- Foot of a welding positioner's column. It spreads the load to a concrete floor and is held by four M24 anchors.
- Datum: the column's middle, x sideways, y to the rear.
- Welded on top: two channels within x ±182, y ±77; two rear gussets at x ±150 that run back to y = 570; two side gussets out to x ±284 near y = 54; a back plate 250 wide, from y = 77 to 89; a cylinder's socket, 70 across, at y = −10.
- Load: 47 kN m tips the column forward, with 31 kN of weight on its middle. The cylinder presses down with up to 33 kN.
- Floor space: 1.2 m wide and 1.3 m deep. Keep the floor free from 350 in front of the column, where an arm comes down.
- 30 a year.

The plate has to hold a column that wants to fall forward, so most of it lies behind the column. It is 1,070 × 1,130 and 25 thick, in S355, which welds well to the column. The front edge is 245 ahead of the column's middle, clear of the arm.

The anchor holes are 1,006 apart across and 516 apart in depth, so they lie 307 and 823 behind the front edge. Tipping about that edge takes 47 − 31 × 0.245 = 39 kN m. Each rear anchor then pulls 39 / (2 × (0.823 + 0.307² / 0.823)) = 21 kN.

The corners are clipped by 275. Nothing stands there, and it saves 30 kg. The anchors still sit 45 from the clipped edges, enough for a 44 mm washer.

The outline is plasma-cut. The 25 mm anchor holes are drilled, for a clean, round fit.

The part in build123d (millimetres):

```python
"""Base plate. The origin is in the middle of its underside, 320 behind the column's middle; y runs to the rear."""

from build123d import *

SIDES = (1, -1)
CLEAR = {4: 4.5, 5: 5.5, 6: 6.6, 8: 9, 10: 11, 12: 13.5, 16: 17.5, 20: 22, 24: 25}
BASE_W = 1070
BASE_L = 1130
BASE_T = 25
BASE_CLIP = 275
ANCHOR_GRID = (1006, 516)


def grid(size):
    return [(a * size[0] / 2, b * size[1] / 2) for a in SIDES for b in SIDES]


with BuildPart() as plate:
    with BuildSketch() as outline:
        Rectangle(BASE_W, BASE_L)
        chamfer(outline.vertices(), BASE_CLIP)
    extrude(amount=BASE_T)
    with Locations(*grid(ANCHOR_GRID)):
        Hole(CLEAR[24] / 2)

result = plate.part
```
